Eight output pins of a robot reducer need support at their rear ends. This part gives it, and carries two bearings as well. All depths run rearward from its own front face, which stands 0.2 mm behind the discs.

The pins are 7 mm, on a 69 mm circle, and end at 2.8. Each is hollow. An M4 × 30 screw from the rear goes through it into a thread that starts 19.7 ahead of zero and is 7 deep, and must clamp this part onto the pin.

The rear main bearing has an 88.9 mm bore and lies from 0 to 6.35; its inner race turns with this part, is thrust rearward, and takes 1.9 kN under tilt and up to 2 kN along the axis. A 40 × 52 × 7 shaft bearing lies from 6.3 to 13.3, with 500 N turning with the shaft. A 47.6 mm sleeve on the shaft turns in front of it.

The cover leaves 96 mm diameter up to 9.3, then 61 mm up to 14.8. Dealers must get the part off with both bearings whole. 500 a year.

Both bearings and all eight pins must share one axis, so hub, bearing seat and pin seats are ground in one holding. The part is turned from heat-treated 42CrMo4 tube.

The hub is 88.915 mm, 0.015 tight in the race, with a 94 mm shoulder behind it for the thrust. The shaft bearing reaches 4.5 mm out behind the 94 mm rim, so a 59 mm boss carries it. Its seat is 51.975 mm, pressed because the load turns, and a 48 mm lip stops the ring. In front, a 53 mm mouth clears the shaft's sleeve.

The pin seats are 7.005 mm, a push fit, so the part can come off again. Each screw head sinks 4 mm into the back, which leaves a 2 mm floor between head and pin and gives the screw 5.5 mm of thread. Two M4 threads between the pins take a puller that draws the part off with its bearings on it.

The part in CadQuery (millimetres):

```python
"""Rear carrier.

Depths (z) run rearward from the front face of the reducer's housing: this part's own front face lies at z = 27.7.
"""

from math import cos, radians, sin
import cadquery as cq

EDGE = 0.5  # chamfer of outer edges and of seats
LEAD_IN = 0.3  # chamfer of rings, tracks and holes that other pieces slide into
SEAT_ROOT = 0.3
END_PLAY = 0.2  # at each end of discs and sleeves, and of the shaft in all
PUSH, TIGHT = 0.005, 0.015  # play of a ground push fit, and interference of a ground press fit
PITCH = {3: 0.5, 4: 0.7, 5: 0.8, 6: 1.0}  # ISO metric coarse threads
DISC_T, DISC_GAP, MID_Z = 7, 1, 20
CAM_Z = (MID_Z - DISC_GAP / 2 - DISC_T, MID_Z + DISC_GAP / 2 + DISC_T)  # outer faces of discs and eccentrics
CARRIER_Z = CAM_Z[1] + END_PLAY
MAIN_BORE_D = 88.9
MAIN_W = 6.35
HUB_D = MAIN_BORE_D + TIGHT
FLANGE_D = 94
POST_PCD, POSTS, POST_PHASE = 69, 8, 33  # the phase keeps the pins clear of other holes in the output flange, which holds their front ends
POST_D, POST_BORE_D, POST_Z = 7, 4.3, (8, 30.5)  # the pins stand on the floors of their seats
POST_SEAT_D = (POST_D - TIGHT, POST_D + PUSH)
CARRIER_BACK_Z, CARRIER_BOSS_D, CARRIER_BOSS_Z, CARRIER_MOUTH_D = 36.5, 59, 42, 53
CARRIER_M = 4
CARRIER_HEAD_D, CARRIER_HEAD_Z = 7.5, CARRIER_BACK_Z - CARRIER_M
PULL_THREADS = 2  # for drawing the carrier off, with both of its bearings whole
BEARING_D = 52
BEARING_W = 7
BEARING_Z = (4, 34)
SEAT_D = BEARING_D - 0.025
SEAT_Z, SEAT_STOP_D = (BEARING_Z[0], BEARING_Z[1] + BEARING_W), 48  # shoulders of the shaft bearings' seats, front and rear; the rear one is in this part


def polar(r, angle):
    return r * cos(radians(angle)), r * sin(radians(angle))


def circle_of(pcd, count, phase=0):
    return [polar(pcd / 2, phase + k * 360 / count) for k in range(count)]


def rims(body, d, depths):
    """The circular edges of diameter d that lie at these depths."""
    circles = body.edges("%CIRCLE")
    return circles.filter(lambda e: abs(2 * e.radius() - d) < 1e-4 and any(abs(e.Center().z - z) < 1e-4 for z in depths)).vals()


POST_AT = circle_of(POST_PCD, POSTS, POST_PHASE)
PULL_AT = circle_of(POST_PCD, PULL_THREADS, POST_PHASE + 180 / POSTS)

outside, hub, boss, mouth, seat, stop = (d / 2 for d in (FLANGE_D, HUB_D, CARRIER_BOSS_D, CARRIER_MOUTH_D, SEAT_D, SEAT_STOP_D))
shoulder_z = CARRIER_Z + MAIN_W
front = cq.Workplane(cq.Plane(origin=(0, 0, CARRIER_Z), xDir=(1, 0, 0), normal=(0, 0, -1)))  # its y runs along -Y
back = cq.Workplane("XY", origin=(0, 0, CARRIER_BACK_Z))

carrier = (
    cq.Workplane("XZ")
    .polyline([
        (mouth, CARRIER_Z + EDGE), (mouth + EDGE, CARRIER_Z), (hub - EDGE, CARRIER_Z), (hub, CARRIER_Z + EDGE),
        (hub, shoulder_z), (outside, shoulder_z), (outside, CARRIER_BACK_Z - LEAD_IN), (outside - LEAD_IN, CARRIER_BACK_Z),
        (boss, CARRIER_BACK_Z), (boss, CARRIER_BOSS_Z - LEAD_IN), (boss - LEAD_IN, CARRIER_BOSS_Z), (stop, CARRIER_BOSS_Z),
        (stop, SEAT_Z[1]), (seat, SEAT_Z[1]), (seat, BEARING_Z[1]), (mouth, BEARING_Z[1] - 2 * EDGE)])
    .close()
    .revolve(360, (0, 0), (0, 1))
)
carrier = carrier.newObject(rims(carrier, SEAT_D, SEAT_Z) + rims(carrier, HUB_D, [shoulder_z])).fillet(SEAT_ROOT)
carrier = (
    carrier
    .copyWorkplane(front)
    .pushPoints([(x, -y) for x, y in POST_AT])
    .cskHole(POST_SEAT_D[1], POST_D + 2 * LEAD_IN, 90, depth=POST_Z[1] - CARRIER_Z)
    .copyWorkplane(back)
    .pushPoints(POST_AT)
    .cboreHole(POST_BORE_D, CARRIER_HEAD_D, CARRIER_BACK_Z - CARRIER_HEAD_Z)
    .copyWorkplane(back)
    .pushPoints(PULL_AT)
    .cskHole(CARRIER_M, CARRIER_M + PITCH[CARRIER_M], 90)
)

result = carrier
```
